Two jaws face each other on one pivot and grip laboratory glass; one pattern must serve both. Datum: the pivot axis, in the jaws' middle plane.

- Pivot pin 4 mm, in a pocket 12.4 mm wide at its floor, 8 mm behind the pivot.
- Round the pin, between the jaws: a spring coil 7.8 mm across and 4.6 mm long, with a 15 mm leg along each jaw.
- A screw with a domed tip pushes the jaw's outer side, 10 to 15 mm along the jaw from the pivot, with up to 1,110 N.
- The glass, 10 to 60 mm, lies 65 to 69 mm out and pushes back with up to 230 N. A soft sleeve 1.5 mm thick covers the gripping end; it must not slide off toward the tip.
- Each jaw opens 22° for the largest glass, which must still be enclosed.
- Low mass; wet use.
- 40,000 a year.

One pattern for both sides means offset lugs. They are 1.75 mm thick, one starting 2.45 mm from the centre line and the other 4.35 mm. Turned over, a second jaw nests beside them with 0.15 mm between lugs, 12.2 mm wide in all.

The arm is a channel open toward the glass, which saves mass, takes the spring's leg and draws straight out of a zinc die. Its back is 4 mm thick, and the arm is widest, about 11.6 mm, under the screw. The weakest section is near 28 mm: 230 × 44.5 / 44 = 233 MPa, against a yield of about 270 MPa for ZnAl4Cu1. The margin is thin and needs a test.

The pad is bent, its root leg sloping 16° and its tip leg 23°. At 22° open the tip still closes in round the glass. It is 22.8 mm wide on a 9.8 mm arm, and the shoulders this leaves give the sleeve something to hook behind.

The model, in build123d:

```python
"""Jaw."""

from math import acos, asin, atan2, cos, degrees, hypot, radians, sin, tan
from build123d import *

EDGE = 0.8
YOKE_APEX = -19.5
YOKE_CORNER = (15.7, 21)
YOKE_WALL = 2
YOKE_SLOPE = degrees(atan2(YOKE_CORNER[1], YOKE_CORNER[0] - YOKE_APEX))
POCKET_SIDE = -YOKE_APEX * sin(radians(YOKE_SLOPE)) - YOKE_WALL
PIVOT_HOLE = 4.1
ARM_WIDTH, ARM_FACE, ARM_BACK, ARM_TAPER, ARM_NECK, JAW_DRAFT = 9.8, 0.5, 9, 3, 44, 1.5
ARM_ROOF, ARM_ROOT, ARM_HEEL = 2.5, 6.5, 6.4
CHANNEL_WIDTH, CHANNEL_END = 4.9, 39
CHANNEL_FLOOR, CHANNEL_CORNER = 4, 0.4
LUG_R, LUG_BLEND = 4.5, 3.5
ROOT_WIDTH, ROOT_START, ROOT_WIDEST, ROOT_END, ROOT_BLEND = 11.4, 6, 10, 28, 6  # the arm is widest under its screw
LUG_SEAT_R = POCKET_SIDE - 0.3  # pushed home, the lugs' backs line their holes up with the yoke's
INNER_LUG, OUTER_LUG = (CHANNEL_WIDTH / 2, 4.2), (-4.35, -6.1)  # offset, so that two like jaws nest
PAD_START, PAD_END, PAD_WIDTH, PAD_CORNER, PAD_BLEND = 49, 79.5, 22.8, 1.5, 3
PAD_BACK, PAD_R = ((63.5, 12.4), 17.5, 17), 15  # apex, and the slopes of root leg and tip leg
PAD_FACE = (66, 5.9), 16, 23
COVER_WALL = 1.5
COVER_STRETCH = 0.15


def polar(length, angle, origin=(0, 0)):
    return origin[0] + length * cos(radians(angle)), origin[1] + length * sin(radians(angle))


def slope(angle):
    return tan(radians(angle))


def pad_point(x, rise=0, vee=PAD_FACE):
    """The point at x that lies so far above one of the cover's two V faces."""
    apex, root, tip = vee
    lean = root if x < apex[0] else tip
    return x, apex[1] + rise / cos(radians(lean)) - abs(x - apex[0]) * slope(lean)


def pad_bend(rise, vee=PAD_FACE):
    """Where both legs meet, so far above that face."""
    apex, root, tip = vee
    return polar(rise / cos(radians(root + tip) / 2), 90 + (root - tip) / 2, apex)


def pad_band(start, end, wall=0):
    """The cover's side view between two x, less a wall on each face."""
    with BuildSketch(mode=Mode.PRIVATE) as band:
        with BuildLine():
            for rise, vee in ((wall, PAD_FACE), (-wall, PAD_BACK)):
                FilletPolyline(pad_point(start, rise, vee), pad_bend(rise, vee), pad_point(end, rise, vee), radius=PAD_R + rise)
            for x in (start, end):
                Line(pad_point(x, wall), pad_point(x, -wall, PAD_BACK))
        make_face()
    return band.sketch


def back_point(x):
    """The point at x on the arm's back."""
    return x, ARM_BACK - x * slope(ARM_TAPER)


HEEL = back_point(ARM_HEEL)
PAD_DEPTH = COVER_WALL - COVER_STRETCH
ARM_START = polar(LUG_R, degrees(asin(ARM_FACE / LUG_R)))


def jaw_channel():
    """The hollow in the arm's inner face. It seats a leg of the spring, and widens under the roof of the root for the other jaw's lug."""
    with BuildPart(mode=Mode.PRIVATE) as channel:
        with BuildSketch() as plan:
            with BuildLine():
                end = CenterArc((CHANNEL_END - INNER_LUG[0], 0), INNER_LUG[0], -90, 180)
                Polyline(end @ 1, (-LUG_R, INNER_LUG[0]), (-LUG_R, OUTER_LUG[0]), (ARM_ROOT, OUTER_LUG[0]), (ARM_ROOT, -INNER_LUG[0]), end @ 0)
            make_face()
            fillet(plan.vertices().filter_by_position(Axis.X, -ARM_ROOT, ARM_ROOT + 1), EDGE)
        extrude(amount=ARM_BACK, taper=JAW_DRAFT)
        split(bisect_by=Plane((0, 0, ARM_BACK - CHANNEL_FLOOR), z_dir=(slope(ARM_TAPER), 0, 1)), keep=Keep.BOTTOM)
        fillet(channel.faces().sort_by(Axis.Z)[-1].edges(), CHANNEL_CORNER)
    return channel.part


def lug_slot():
    """The room between the lugs, behind and below the roof."""
    with BuildPart(mode=Mode.PRIVATE) as slot:
        for front, way in ((ARM_ROOF, 1), (ARM_ROOT, -1)):
            with BuildSketch():
                with Locations((front, OUTER_LUG[0])):
                    Rectangle(front + POCKET_SIDE, INNER_LUG[0] - OUTER_LUG[0], align=(Align.MAX, Align.MIN))
            extrude(amount=way * ARM_BACK, taper=-JAW_DRAFT)
    return slot.part


def jaw_casting():
    arm = ARM_WIDTH / 2
    top, under = degrees(atan2(HEEL[1], HEEL[0]) + acos(LUG_SEAT_R / hypot(*HEEL))), degrees(acos(LUG_R / LUG_SEAT_R))
    with BuildPart() as jaw:
        # Side view: eye, arm and bent pad
        with BuildSketch(Plane.XZ) as side:
            with BuildLine():
                seat = CenterArc((0, 0), LUG_SEAT_R, top, 180 - top)
                eye = ThreePointArc(polar(LUG_R, 180 + under), (0, -LUG_R), ARM_START)
                Line(seat @ 1, eye @ 0)
                Polyline(eye @ 1, pad_point(ARM_NECK, PAD_DEPTH), pad_point(PAD_START, PAD_DEPTH), back_point(PAD_START), HEEL, seat @ 0)
            make_face()
            fillet(side.vertices().sort_by_distance(eye @ 1)[0], LUG_BLEND)
            add(pad_band(ARM_NECK, PAD_END + 1, PAD_DEPTH))
        extrude(amount=PAD_WIDTH, both=True)
        # Plan, with draft
        with BuildSketch() as plan:
            Polygon((-ARM_BACK, OUTER_LUG[1]), (ROOT_WIDEST, OUTER_LUG[1]), (ROOT_END, -arm), (PAD_END, -arm), (PAD_END, arm), (ROOT_END, arm),
                    (ROOT_WIDEST, ROOT_WIDTH / 2), (ROOT_START, INNER_LUG[1]), (-ARM_BACK, INNER_LUG[1]), align=None)
            with Locations((PAD_START, 0)):
                RectangleRounded(PAD_END - PAD_START, PAD_WIDTH, PAD_CORNER, align=(Align.MIN, Align.CENTER))
            fillet(plan.vertices().filter_by_position(Axis.X, 0, ARM_NECK), ROOT_BLEND)
            fillet([plan.vertices().sort_by_distance((PAD_START, y, 0))[0] for y in (arm, -arm)], PAD_BLEND)
        extrude(amount=2 * ARM_BACK, both=True, taper=JAW_DRAFT, mode=Mode.INTERSECT)
        add([jaw_channel(), lug_slot()], mode=Mode.SUBTRACT)
    return jaw.part


with BuildPart() as jaw:
    add(jaw_casting())
    with Locations(Plane.XZ):
        Hole(PIVOT_HOLE / 2)

result = jaw.part
```
